The right end of a laboratory machine's cabinet is closed by a moulded plastic ring of about 1 kg with a window 724 mm wide and 734 mm high, corner radius 32 mm. The pane for this window also carries the ring: it lies behind it, against a flat 7.8 mm wide, and hangs on four 20 mm studs that meet its inner face. Measured from the window's centre, these stand 223.5 mm toward the front and 276.5 mm toward the rear, at 343 mm below and 140 mm above. Users should see dimly into the cabinet; the pane is wiped with mild detergent at 15 to 30 °C. 150 a year.

Tinted acrylic lets the user look in and hides the clutter, and it costs little. It must not be wiped with alcohol, but here it only meets detergent. At 150 a year I have it laser-cut, which needs no tool.

The pane is 738 x 748 mm, so it overlaps the ring by 7 mm all round. That uses nearly all of the 7.8 mm flat and stays off the curve beyond it, which would hold the pane away from its bond. The 36 mm corners keep at least 7 mm of bond there too.

It is 5 mm thick and weighs 738 x 748 x 5 x 1.19 g/cm³ = 3.3 kg. With the ring, each stud carries about 11 N, or 0.03 MPa of shear on its 314 mm² face. Because the studs are bonded, the pane has no holes, from which acrylic tends to crack, and no screws show outside.

CAD program (CadQuery, mm):

```python
"""Lower right pane. Y runs to the rear and Z up from the floor; the window's centre is at Y = 0, Z = 435.
X = 0 is the middle of the pane's thickness."""

import cadquery as cq

FRONT = -400
BACK = 400
CABINET_BOTTOM = 30
CABINET_TOP = 840
END_PANE = 5
LOWER_RIM = 24
RIM = 14

least = 40
inset = LOWER_RIM + RIM / 2

pane = (
    cq.Workplane("YZ", origin=(0, (FRONT + BACK) / 2, (CABINET_BOTTOM + CABINET_TOP) / 2))
    .box(BACK - FRONT - 2 * inset, CABINET_TOP - CABINET_BOTTOM - 2 * inset, END_PANE)
    .edges("|X")
    .fillet(least - 4)
)

result = pane
```
